When its clamp bolts are slack, the belt drive of a balancing machine would tip towards its motor. A skid must hold it level while it is pushed along the bed, and keep the neighbouring pedestals off the idlers.

- Datums: the right face of the drive plate, the bed's middle line and the bed's top.
- Plate and foot stand on the bed from 30 mm left to 62 mm right of the datum face. The skid hangs from the foot, which has two 9 mm holes for M8 screws, 16 and 48 mm right of the datum face and 149 mm behind the bed's middle.
- The bed has a channel 22 mm deep, with its rear wall 165 mm behind the middle at the floor. The rear rail starts at 169.5 mm.
- Pedestals slide over the rail. Inside 190 mm from the middle their underside is 7 mm above it.
- They must stop 54 mm left and 82 mm right of the datum face.
- The motor's 254 N acts about 143 mm left of the plate's left face.
- Oily, dusty rail; 120 skids a year.

The support has to reach out to the motor's side, yet a pedestal must be able to pass over it. So the strength lies in the bed's channel and only a thin lip lies on the rail.

- **Body:** 242 x 26 x 18 mm, in the channel and 4 mm off its floor.
- **Lip:** 5 mm thick, under the pedestal's 7 mm relief. It reaches 188 mm from the bed's middle and so bears on 18.5 mm of rail. To the left it extends 130 mm beyond the plate.
- **Strength:** the motor's moment is 254 N x 143 mm = 36 N m. At the plate, where only the body is left, this gives 36,300/(26 x 18²/6) = 26 N/mm².
- **Lugs:** two, 20 mm high, with their outer faces at 54 and 82 mm. They overlap the pedestal's wall by 13 mm. Between them is a 96 mm seat for plate and foot.

It is milled from one S235 flat bar, with two M8 threads for the foot's screws, and blackened.

The model, in OpenSCAD:

```openscad
// Drive skid. Its lip passes under a pedestal, and bears the motor's overhang on the rear rail while the bolts are slack; its two lugs stop the pedestals' bases

$fn = 96;
eps = 0.01;

PLATE_T = 30;
TAB_L = 62;
SKID_X = [-160, 82];  // x from the plate's face
SKID_Y = [136, 162];
SKID_H = 18;
SKID_LIP = [188, 5];  // edge and thickness of the lip
SKID_SCREW_X = [16, 48];
SKID_SEAT = [-PLATE_T - 2, TAB_L + 2];
BUMPER_X = [-54, SKID_X[1]];  // two lugs of the skid stop the pedestals 7 short of the idlers' axles and 16 short of the idlers
BUMPER_H = 20;

lip = [SKID_Y[0], SKID_LIP[0]];

function mid(ends) = (ends[0] + ends[1]) / 2;
function span(ends) = ends[1] - ends[0];

module block(x, y, z) {
    translate([x[0], y[0], z[0]])
        cube([span(x), span(y), span(z)]);
}

module skid() {
    difference() {
        union() {
            block(SKID_X, SKID_Y, [-SKID_H, 0]);
            difference() {
                union() {
                    block(SKID_X, lip, [0, SKID_LIP[1]]);
                    block(BUMPER_X, lip, [0, BUMPER_H]);
                }
                block(SKID_SEAT, [lip[0] - eps, lip[1] + eps], [-eps, BUMPER_H + eps]);
            }
        }
        for (x = SKID_SCREW_X)
            translate([x, mid(SKID_Y), -SKID_H - eps])
                cylinder(d = 8, h = SKID_H + 2 * eps);
    }
}

skid();
```
